One of these sits on each end of a motor's stator stack and carries the end turns of twelve coils, wound in place under tension. With the stack's end face as datum, the teeth are 7.2 mm wide and 30° apart, from 26.8 to 41.1 mm from the axis. Slot liners 0.35 mm thick stand 3 mm out of the slots. The stack has 2.5 mm peg holes on an 84 mm circle at 0° and 180°, and a notch for a 3 mm dowel at 90°, which the dowel enters past this part. The wire piles up to 5.7 mm deep. After winding, a wedge is pushed lengthwise into each slot, between the coils; its wings, 0.5 mm thick, lie on the liner behind the tooth tips, and it stands 7.5 mm out of the stack. At the rear end a ring-shaped circuit board, 87 mm across, must be held at least 3 mm clear of the wire. A 90 mm bore surrounds everything. The winding reaches 120 °C; 10,000 a year.

Hot wire under tension, thin walls and twelve repeated shapes point to injection moulding in PPS with 40% glass.

Each tooth gets a saddle 7.9 mm wide, flush with the liners' inner faces, with 1 mm rounded edges for the wire. It is 4.1 mm high: 3.1 mm of rebate that takes the liner's end, and 1 mm of plastic over it. The rebates have 4° of draft, which leads the liners in.

Cheeks at the bore stop the coil from sliding inward. A twelve-sided fence outside the coils stops it outward, and at 13 mm high it carries the board 3.2 mm above the highest wire. Four small posts on the fence locate the board.

Two 2.2 mm pegs fit the stack. The rim has a funnel for the dowel on two opposite sides, because the pegs let the part go on half a turn round. One mould makes the part for both ends.

The part in CadQuery (millimetres):

```python
"""End insulator."""

import cadquery as cq
from math import cos, radians, sin, tan

FRAME = 100
TEETH = 12
STATOR_BORE = 53.6
HALF_PITCH = 180 / TEETH
TOOTH_W = 7.2
TOOTH_TIP = 27.9
TOOTH_ROOT = 41.1
PEGS = 2
PEG_CIRCLE = 84
PEG_D = 2.2
PEG_L = 3
LINER_T = 0.35
LINER_OVER = 3
LINER_PLAY = 0.1
REBATE_DRAFT = 4
WEDGE_WING = 0.5
COIL_W = TOOTH_W + 2 * LINER_T  # of its window
COIL_IN = TOOTH_TIP + LINER_T + WEDGE_WING
SADDLE_H, SADDLE_R, INSULATOR_D, INSULATOR_T = 4.1, 1, 89.5, 1.5
FENCE_IN, FENCE_T, FENCE_H = TOOTH_ROOT - LINER_T, 1.9, 13
CHEEK_IN, CHEEK_T, CHEEK_W, CHEEK_H = STATOR_BORE / 2, 1.25, 11.6, 7.5
POST_D, POST_H, PLASTIC_DRAFT = 1.5, 3, 0.7
POST_CIRCLE = 2 * FENCE_IN + FENCE_T
LOCK_D = 3
LOCK_L = 6
LOCK_R = 0.25
LOCK_MOUTH = 5.5
LOCK_FLOOR = FRAME / 2 - LOCK_L


def polar(r, angle):
    return r * cos(radians(angle)), r * sin(radians(angle))


def slope(length, angle):
    return length * tan(radians(angle))


def ring(shape, radius, count, start=0):
    """Copies of a shape, evenly spaced and turned about the axis."""
    return cq.Workplane("XY").polarArray(radius, start, 360, count).eachpoint(lambda loc: shape.moved(loc))


def on_tooth(side, out, across):
    """A point of the slot that lies on +x: so far out along the tooth on that side, and so far from the tooth's middle."""
    x, y = polar(out, HALF_PITCH)
    dx, dy = polar(across, HALF_PITCH - 90)
    return x + dx, side * (y + dy)


def slot_corners(inset=0):
    """The slot from one tooth tip's root, along its floor, to the other's."""
    half = [on_tooth(1, TOOTH_TIP + inset, TOOTH_W / 2 + inset), on_tooth(1, TOOTH_ROOT - inset, TOOTH_W / 2 + inset)]
    return [*half, ((TOOTH_ROOT - inset) / cos(radians(HALF_PITCH)), 0), *[(x, -y) for x, y in reversed(half)]]


def liner_rebates():
    """Room for the ends of the liners, in the underside of an end insulator; its draft leads them in."""
    depth = LINER_OVER + LINER_PLAY
    mouth = LINER_PLAY + slope(depth, REBATE_DRAFT)
    corners = [*reversed(slot_corners(-mouth)), ((TOOTH_TIP - mouth) / cos(radians(HALF_PITCH)), 0)]
    rebate = cq.Workplane("XY").polyline(corners).close().extrude(depth, taper=REBATE_DRAFT)
    return ring(rebate.val(), 0, TEETH, HALF_PITCH)


def fence_corners(apothem):
    """The corners of a fence outline with a flat across each tooth."""
    return [polar(apothem / cos(radians(HALF_PITCH)), (2 * i + 1) * HALF_PITCH) for i in range(TEETH)]


insulator = cq.Workplane("XY").circle(INSULATOR_D / 2).extrude(INSULATOR_T, taper=PLASTIC_DRAFT)

# a funnel on each side leads the guide dowel into the stack's notch
funnel = (
    cq.Workplane("XZ")
    .workplane(offset=LOCK_FLOOR - LOCK_R)
    .polyline([
        (-LOCK_D / 2 - LOCK_R, 0),
        (LOCK_D / 2 + LOCK_R, 0),
        (LOCK_MOUTH / 2, INSULATOR_T),
        (-LOCK_MOUTH / 2, INSULATOR_T),
    ])
    .close()
    .extrude(LOCK_L)
)
insulator = insulator.cut(ring(funnel.val(), 0, 2))

# the fence outside the coils carries the board
fence = (
    cq.Workplane("XY")
    .polyline(fence_corners(FENCE_IN + FENCE_T))
    .close()
    .extrude(FENCE_H, taper=PLASTIC_DRAFT)
)
fence_bore = (
    cq.Workplane("XY")
    .polyline(fence_corners(FENCE_IN))
    .close()
    .workplane(offset=FENCE_H)
    .polyline(fence_corners(FENCE_IN + slope(FENCE_H, PLASTIC_DRAFT)))
    .close()
    .loft(ruled=True)
)
insulator = insulator.union(fence).cut(fence_bore)

tooth = (
    cq.Workplane("XY", origin=(CHEEK_IN + CHEEK_T / 2, 0, 0))
    .box(FENCE_IN + FENCE_T / 2 - CHEEK_IN - CHEEK_T / 2, COIL_W, SADDLE_H, centered=(False, True, False))
    .edges("|X and >Z")
    .fillet(SADDLE_R)
)
for thick, wide in ((CHEEK_T, CHEEK_W), (COIL_IN - CHEEK_IN, COIL_W)):  # the cheek's thicker middle keeps the wire off the wedges' way
    tooth = tooth.union(
        cq.Workplane("XY", origin=(CHEEK_IN, 0, 0))
        .rect(thick, wide, centered=(False, True))
        .extrude(CHEEK_H, taper=PLASTIC_DRAFT)
    )
insulator = insulator.union(ring(tooth.val(), 0, TEETH))
insulator = insulator.cut(liner_rebates())

peg = cq.Solid.makeCone(PEG_D / 2, PEG_D / 2 - 0.1, PEG_L, dir=cq.Vector(0, 0, -1))
post = cq.Solid.makeCone(POST_D / 2, POST_D / 2 - 0.1, POST_H, pnt=cq.Vector(0, 0, FENCE_H))
insulator = insulator.union(ring(peg, PEG_CIRCLE / 2, PEGS)).union(ring(post, POST_CIRCLE / 2, 4))

result = insulator
```
